We need the small gear that sits on the motor of a toy drone's rotor drive.

- Motor shaft: 1.0 mm, plain, standing 5 mm out of the motor's face. A bearing nose takes the first 0.5 mm. The motor's data ask for a 0.96 mm bore in a plastic hub.
- Mating wheel: acetal, 60 teeth, module 0.4, 20°, profile shift −0.3, on 14.05 mm centres. Its teeth lie 1.6 to 3.6 mm from the motor's face.
- Ratio: 6 to 1.
- The gear must pass a 5.5 mm hole when the motor is fitted.
- Torque up to 1.4 mN m; speed up to 34,200 rpm, dry.
- Pressed on by hand tool, 400,000 a year.

Six to one against 60 teeth gives ten. So few teeth would be undercut at the root, so I shift the profile by +0.3, which eases that and matches the wheel's −0.3. The tip circle is then 5.04 mm and passes the 5.5 mm hole.

The gear is moulded in PA6, which runs dry against acetal. At 1.4 mN m the tooth force is 1.4 / 2 = 0.7 N, little for a tooth in 2 mm of contact.

It is 3 mm long, so it overlaps the wheel's 2 mm face at both ends and the press depth need not be exact. The 0.96 mm bore grips the shaft by 0.04 mm, with 1.1 mm of nylon between bore and tooth root. A 90° countersink at one end starts the shaft straight. Teeth and bore lie in one mould half, so they stay concentric.

The model, in CadQuery:

```python
"""Pinion. z = 0 is its outer end; the countersunk end faces the motor, whose face lies at z = 4."""

import math
import cadquery as cq

MODULE = 0.4
PINION_TEETH = 10
SHIFT = 0.3
BACKLASH = 0.04
PINION_L = 3
PINION_BORE = 0.96


def teeth(count, shift):
    """An involute wheel of 20 degrees with a tooth on +x."""
    pressure = math.radians(20)
    pitch = MODULE * count / 2
    base, tip, root = pitch * math.cos(pressure), pitch + MODULE * (1 + shift), pitch - MODULE * (1.25 - shift)

    def involute(r):
        a = math.acos(min(base / r, 1))
        return math.tan(a) - a

    def half(r):
        thickness = math.pi * MODULE / 2 + 2 * shift * MODULE * math.tan(pressure) - BACKLASH
        return thickness / (2 * pitch) + involute(pitch) - involute(r)

    def at(r, angle):
        return (r * math.cos(angle), r * math.sin(angle))

    step = 2 * math.pi / count
    middle = (base + tip) / 2
    outline = cq.Workplane("XY").moveTo(*at(root, -half(base)))
    for k in range(count):
        rise, fall = ([at(r, k * step + way * half(r)) for r in (base, middle, tip)] for way in (-1, 1))
        outline = (
            outline.lineTo(*rise[0])
            .threePointArc(rise[1], rise[2])
            .lineTo(*fall[2])
            .threePointArc(fall[1], fall[0])
            .lineTo(*at(root, k * step + half(base)))
        )
        if k < count - 1:
            outline = outline.lineTo(*at(root, (k + 1) * step - half(base)))
    return outline.close()


pinion = (
    teeth(PINION_TEETH, SHIFT)
    .extrude(PINION_L)
    .faces(">Z")
    .workplane(origin=(0, 0, PINION_L))
    .cskHole(PINION_BORE, PINION_BORE + 0.5, 90)
)

result = pinion
```
